Gas from a battery's relief valve comes up through a porous disc in the lid. The cover over it must lead that gas to both ends of the battery, hold the disc down and complete the flat top.

Datum: centre of the disc, on the floor of the lid's recess.
- Recess: 2 mm deep, about 165.5 mm long and open at both ends. Its front edge is 10.45 mm from the datum; behind, the next strip begins at 11 mm.
- Disc: 16 mm across, flush with the recess floor.
- Six blind holes for fixing, 3.6 mm across and 1.2 mm deep, on the long centreline at a pitch of 28 mm, three each side of the disc.

The lid is PP. A tray strap presses on the top with up to 300 N, shared with the next strip. Splash, mud and acid mist. 200,000 a year.

The top must finish flush, so the cover is 2 mm thick, 165 x 20.5 mm, with 0.2 mm of play at the front edge. It is PP like the lid, injection moulded, and can be welded to it.

A groove 8 mm wide and 0.7 mm deep runs the whole length underneath. Gas leaves at both ends, so mud over one does not shut the vent. The groove is narrower than the disc: the flat lands beside it overlap the disc by 4 mm on each side and hold it down, while the middle stays open. The same lands pass the strap's load to the lid.

Six pegs stand in the groove, 3 mm at the root and 2.2 at the tip, and reach the bottoms of their holes, where ultrasonic spot welds hold them. Beside each peg at least 3.5 mm² stays free for the gas. The upper edges are rounded by 0.4 mm.

The part in build123d (millimetres):

```python
"""Vent cover."""

from build123d import *

WIDE_PLAY = 0.4
STRIP_L = 165
STRIP_T = 2
COVER_W = 20.5
VENT_W = 8
VENT_H = 0.7
PEGS = 6
PEG_D = 3
PEG_L = 1.2
PEG_PITCH = 28
UP = (Align.CENTER, Align.CENTER, Align.MIN)
DOWN = (Align.CENTER, Align.CENTER, Align.MAX)

with BuildPart() as cover:
    Box(STRIP_L, COVER_W, STRIP_T, align=UP)
    fillet(cover.edges().group_by(Axis.Z)[-1], 0.4)
    Box(STRIP_L, VENT_W, VENT_H, align=UP, mode=Mode.SUBTRACT)  # gas leaves at both ends
    with Locations((0, 0, VENT_H)), GridLocations(PEG_PITCH, 0, PEGS, 1):  # pegs for the spot welds
        Cone(PEG_D / 2 - WIDE_PLAY, PEG_D / 2, PEG_L + VENT_H, align=DOWN)

result = cover.part
```
